A flat 14 g battery pouch, 42 x 34 x 5 mm, must stay on the floor of a toy controller when the toy is turned over or shaken. The floor is flat, walls and ribs already stop the pouch sideways with 0.4 mm of play, and a film above it lies 6.25 mm over the floor; the pouch swells as it ages and needs most of a millimetre free. We build 20,000 controllers a year, and whoever changes a battery has to get the old one out undamaged.

The walls take the sideways knocks, so this piece only has to hold the pouch down. Turned over, the pouch pulls with 0.014 kg x 9.81 = 0.14 N, which is little for 600 mm² of adhesive.

Foam with adhesive on both faces does that and gives the soft pouch an even bed. It is 0.4 mm thick: 6.25 mm less the pouch's 5 mm and the foam's 0.4 mm leaves 0.85 mm over the pouch.

The pad is 30 x 20 mm, well inside the pouch's outline. It leaves 6 mm free at the ends and 7 mm at the sides, so less adhesive has to be peeled when the battery is changed. It is a plain rectangle with 0.5 mm corners, die-cut from the roll.

A pad with permanent adhesive alone would not let the old battery out safely: with 0.4 mm round the pouch no finger gets under it, and a blade that prises it off can pierce it and set it alight. So the foam is ordered with removable adhesive on the pouch's side, and a polyester ribbon, 65 x 5 mm and 0.1 mm thick, lies loose across the floor under the pouch's free end, away from the leads, in the 6 mm that the pad leaves there. Its ends come up the sides and fold over the top, about 10 mm each, to lift the pouch by. The ribbon leaves 0.85 - 0.1 = 0.75 mm for swelling. It is a separate piece, laid in before the pouch; the model below is the pad alone.

CAD program (build123d, mm):

```python
"""Cell tape."""

from build123d import *

CELL_TAPE_L = 30  # leaves 6 mm at the pouch's free end for the lifting ribbon
CELL_TAPE_W = 20
TAPE_T = 0.4  # foam, with removable adhesive on its upper face, the pouch's side
DIE_CUT_R = 0.5
CELL_TAPE = (CELL_TAPE_L, CELL_TAPE_W, TAPE_T)


def die_cut(length, width, thickness):
    with BuildPart() as flat:
        with BuildSketch():
            RectangleRounded(length, width, DIE_CUT_R)
        extrude(amount=thickness)
    return flat.part


result = die_cut(*CELL_TAPE)
```
